- First gear of a scanner's carriage drive, on the stepper motor's shaft.
- Datum: the motor's mounting face; distances run outward along the shaft.
- Shaft: 5 mm diameter, with a flat 2 mm from its axis that begins at 3.4 mm and runs to the end at 20 mm.
- Mating gear: nylon, 52 teeth, module 0.5, 20 degree pressure angle, from 4.4 to 8.1 mm. Its axis is 18.15 mm away. It must turn 2.6 times slower than the motor.
- Torque: up to 0.06 N m, in both directions.
- Runs dry and should be quiet; up to 60 °C.
- 200,000 a year.

The ratio of 2.6 against 52 teeth fixes 20 teeth. The pitch diameter is 10 mm, and the centres then stand 0.15 mm wide, which with teeth 0.05 mm thin leaves room for the nylon to swell.

Acetal runs dry and quietly against nylon and moulds to size. The tooth load is 0.06 N m/5 mm = 12 N. Over the 3.7 mm in mesh that is 12/(3.7 x 0.5 x 0.32) = 20 MPa at the root, which acetal bears.

The gear is 5.5 mm wide, so it overlaps its mate at both ends. The bore is 4.91 mm, a 0.09 mm press fit, with a flat that carries the torque even when the grip relaxes with time. The wall between bore and tooth root is 1.9 mm. The step where the shaft's flat begins stops the gear at the right depth; a push-on ring outside it keeps it there.

CAD program (CadQuery, mm):

```python
"""Pinion. Its inner end lies on z = 0, 3.4 mm out from the motor's mounting face; z runs outward along the shaft."""

import math
import cadquery as cq

MODULE = 0.5
PINION_N = 20
SPINDLE_D, SPINDLE_FLAT, PINION_GRIP, PINION_W = 5, 2, 0.09, 5.5


def polar(r, degrees):
    a = math.radians(degrees)
    return r * math.cos(a), r * math.sin(a)


def gear(teeth, width):
    """Involute teeth of 20 degrees, each 0.05 thin for backlash; one tooth lies on x."""
    pitch = MODULE * teeth / 2
    base, root, tip = pitch * math.cos(math.radians(20)), pitch - 1.25 * MODULE, pitch + MODULE

    def roll(r):
        a = math.acos(min(base / r, 1))
        return math.degrees(math.tan(a) - a)

    flank = [(r, 90 / teeth - math.degrees(0.025 / pitch) + roll(pitch) - roll(r)) for r in (root, pitch, tip)]
    outline = cq.Workplane("XY")
    for i in range(teeth):
        turn = 360 / teeth * i
        rise, fall = ([polar(r, turn + side * a) for r, a in flank] for side in (-1, 1))
        outline = outline.lineTo(*rise[0]) if i else outline.moveTo(*rise[0])
        outline = outline.threePointArc(rise[1], rise[2]).lineTo(*fall[2]).threePointArc(fall[1], fall[0])
    return outline.close().extrude(width)


# pressed on the motor's shaft of 5, with its flat
bore_r = (SPINDLE_D - PINION_GRIP) / 2
flat_y = math.sqrt(bore_r**2 - SPINDLE_FLAT**2)
bore = (
    cq.Workplane("XY")
    .moveTo(SPINDLE_FLAT, flat_y)
    .threePointArc((-bore_r, 0), (SPINDLE_FLAT, -flat_y))
    .close()
    .extrude(PINION_W)
)

pinion = gear(PINION_N, PINION_W).cut(bore)

result = pinion
```
